- Fastens the thin toothed cup of a strain wave reducer to its output hub, and carries the inner end of the input shaft.
- Datum: the top of the cup's boss, on the joint axis.
- Cup boss: diameter 40, bore 20, 5.3 thick, with eight holes for M4 screws on a 30 mm circle.
- Hub: lies 5.4 below the datum, under a diamond-coated friction shim 0.1 thick, with a bore of 20 that is open to the outside and matching M4 threads. Cup and hub must be centred on each other.
- Input bearing: 8 x 16 x 5, from 2 below the datum to 3 above. Its outer ring slides in and is bonded.
- The reducer's grease must not escape through the hub.
- Room above the boss: 16 mm, screw heads included.
- Torque through the joint: 147 N m at the motor's peak, and up to 195 N m when the brake holds, by friction under the screws.
- 400 a year.

One turned piece does four jobs here: it clamps, centres, holds a bearing and closes the hub.

The flange is 40 across and 3 thick, as wide as the boss, so it spreads the pull of eight M4 heads. When the brake holds, the joint must pass 195 N m / 15 mm = 13 kN by friction, or 1.6 kN a screw. That asks for high preload, and therefore 42CrMo4 steel rather than aluminium.

A 19.98 spigot runs through the cup's bore and 3.9 mm into the hub, which centres one on the other. Its end is closed by a 3 mm floor that keeps the grease in.

The bearing seat is 16.03, which leaves room for bonding compound. Below it the bore narrows to 13, so the bearing rests on its outer ring alone. The wall round the seat is 2 mm. Turning from bar comes first; the eight 4.5 holes are drilled on the mill.

The part in CadQuery (millimetres):

```python
"""Clamp ring. The top of the cup's boss, the brief's datum, is at z = 8.3; the hub lies below it."""

import cadquery as cq

CLEAR = {3: 3.4, 4: 4.5, 5: 5.5, 6: 6.6, 8: 9}
CUP_BOSS = 8.3
CUP_PCD = 30
CLAMP_TOP = 11.3
BALL_OD = 16
BOND_PLAY = 0.03
INPUT_BEARINGS = (6.3, 41)

CLAMP_SEAT = BALL_OD + BOND_PLAY
CLAMP_RING = [
    (0, -1),
    (9.99 - 0.5, -1),
    (9.99, -1 + 0.5),
    (9.99, CUP_BOSS),
    (20, CUP_BOSS),
    (20, CLAMP_TOP - 0.5),
    (20 - 0.5, CLAMP_TOP),
    (CLAMP_SEAT / 2 + 0.4, CLAMP_TOP),
    (CLAMP_SEAT / 2, CLAMP_TOP - 0.4),
    (CLAMP_SEAT / 2, INPUT_BEARINGS[0]),
    (6.5, INPUT_BEARINGS[0]),
    (6.5, 2),
    (0, 2),
]

ring = (
    cq.Workplane("XZ")
    .polyline(CLAMP_RING)
    .close()
    .revolve(360, (0, 0, 0), (0, 1, 0))
    .faces(">Z")
    .workplane()
    .polarArray(CUP_PCD / 2, 0, 360, 8)
    .hole(CLEAR[4])
)

result = ring
```
